A small latch on pruning shears has to turn with steady friction, although the screw through its centre is tightened hard. This piece surrounds that M4 screw and separates the two jobs. Heights are from the steel plate on which it stands. The latch is 2 mm thick with a 5.1 mm hole and lies on the plate; on it lies a disc spring, 10 x 5.2 x 0.4 mm, which must be held at a height of 0.5 mm. Above comes a plastic handle roof from 3.3 to 6.5 mm, with a 5.6 mm hole and the 7.6 mm screw head on top. The screw is tightened to 1.5 N·m. Outdoor use, 200,000 a year.

To keep the screw's clamping force off the latch and the plastic, the bush runs the full 6.5 mm from plate to screw head, steel to steel.

Its 5 mm journal is 2.5 mm long: 2 mm for the latch and 0.5 mm for the disc spring. A 9 mm flange, 0.8 mm thick, holds the spring down and supports the roof. Above it a 5.5 mm sleeve fills the hole in the roof. Upside down, the bush would still enter the roof, but neither spring nor latch passes over the 5.5 mm sleeve, so the mistake shows at once.

The bore is 4.1 mm, which leaves a thin foot. At 1.5 N·m the screw pulls with about 1.9 kN, and over 6.4 mm² that is roughly 300 MPa. I therefore cold form the bush from 23MnB4, pierce it and harden it. The foot is then ground, because the journal's length sets the spring's force. Zinc plating follows.

CAD program (OpenSCAD, mm):

```openscad
// Latch bush. It stands on the steel plate at z = 0.

$fn = 96;

TOP = 8; // top of the handle's roof, from the middle plane of the handle
SHEAR = 1.5; // upper face of the steel plate, from the same plane
LATCH_T = 2;
// working height of the latch's disc spring, and the flange over it
DISC_H = 0.5;
FLANGE_T = 0.8;
HOOK_CEILING = SHEAR + LATCH_T + DISC_H + FLANGE_T;
BUSH_D = 5;
BUSH_BORE = 4.1;
SLEEVE_D = 5.5;
FLANGE_D = 9;

eps = 0.01;

module latch_bush() {
    flange_z = LATCH_T + DISC_H;
    height = TOP - SHEAR;

    difference() {
        union() {
            cylinder(d = BUSH_D, h = flange_z + eps);
            translate([0, 0, flange_z])
                cylinder(d = FLANGE_D, h = FLANGE_T);
            translate([0, 0, flange_z + FLANGE_T - eps])
                cylinder(d = SLEEVE_D, h = TOP - HOOK_CEILING + eps);
        }
        translate([0, 0, -eps])
            cylinder(d = BUSH_BORE, h = height + 2 * eps);
    }
}

latch_bush();
```
